- Covers a screwed joint between a robot's arm tube and a joint housing, against dust, splashes and snagging.
- Datum: the plane where tube and housing meet, z = 0, positive along the tube.
- Housing side: Ø97 mm from z = 0 back to −10.7, then a step up to Ø112. Twenty M4 cap screw heads, Ø7, stand round it at z = −6.5; across their tops it measures Ø104.
- Tube side: flange Ø96 to z = 3, tapering to Ø90 at z = 9, then plain.
- It goes on over the tube's free flange and is pushed 30 mm along the tube while the screws are tightened. No tools and no loose fasteners.
- A neighbouring link swings past: stay within Ø130.
- Indoors, no standing oil. 2,000 a year.

It has to pass a Ø96 flange and then grip Ø90, so it must stretch. I mould a closed ring in EPDM, in a two-part mould.

The lip is Ø86 when free. It stretches by 12% over the flange and keeps 5% on the tube, which holds the collar without fasteners. It sits at z = 11.5 to 14, on the plain tube beyond the taper.

The skirt is Ø103 inside, 1 mm under the screw heads' Ø104, so it presses on all twenty heads. It reaches back to z = −10 and stops 0.7 mm short of the housing's step. That narrow gap keeps most dust and splashes out, but it is no seal.

Between skirt and lip the inside is a cone that follows the tube's flange and taper. The outside falls from Ø115 to Ø93, which keeps the step at each end under 4 mm. The collar is 24 mm long.

The model, in OpenSCAD:

```openscad
// Collar. Its z = 0 lies 0.5 mm along the tube from the brief's datum: add 0.5 to a z here to get the brief's.

$fn = 192;

GAP = 0.5;  // running gap between two links
HEAD_FLAT = 0.5;
STRETCH = 2;  // the lip is made twice this under the tube, the skirt half this under the screw heads

band_d = 114;
band_w = 10;
band_t = 8.5;
spigot_d = 88;
link_m = 4;

seat_d = band_d - 2 * band_t;
socket_t = (seat_d - spigot_d) / 2;
link_grip = socket_t - HEAD_FLAT;

ARM_D = 90;
COLLAR_LEN = 24;
COLLAR_WALL = 2.5;

// The bore of a band or collar where it is stretched over the link screws.
over_heads = spigot_d + 2 * (link_grip + link_m) - STRETCH / 2;

// A round piece: its half section, given as (diameter, z) points, revolved.
module turned(profile) {
    rotate_extrude()
        polygon([for (p = profile) [p[0] / 2, p[1]]]);
}

module collar() {
    low = -GAP - band_w;
    skirt = over_heads;
    lip = ARM_D - 2 * STRETCH;
    top = low + COLLAR_LEN;

    turned([
        [skirt, low],
        [band_d + 1, low],
        [band_d + 1, 1],
        [ARM_D + 3, top],
        [lip, top],
        [lip, top - COLLAR_WALL],
        [skirt - 2, -GAP],
        [skirt, -GAP]
    ]);
}

collar();
```
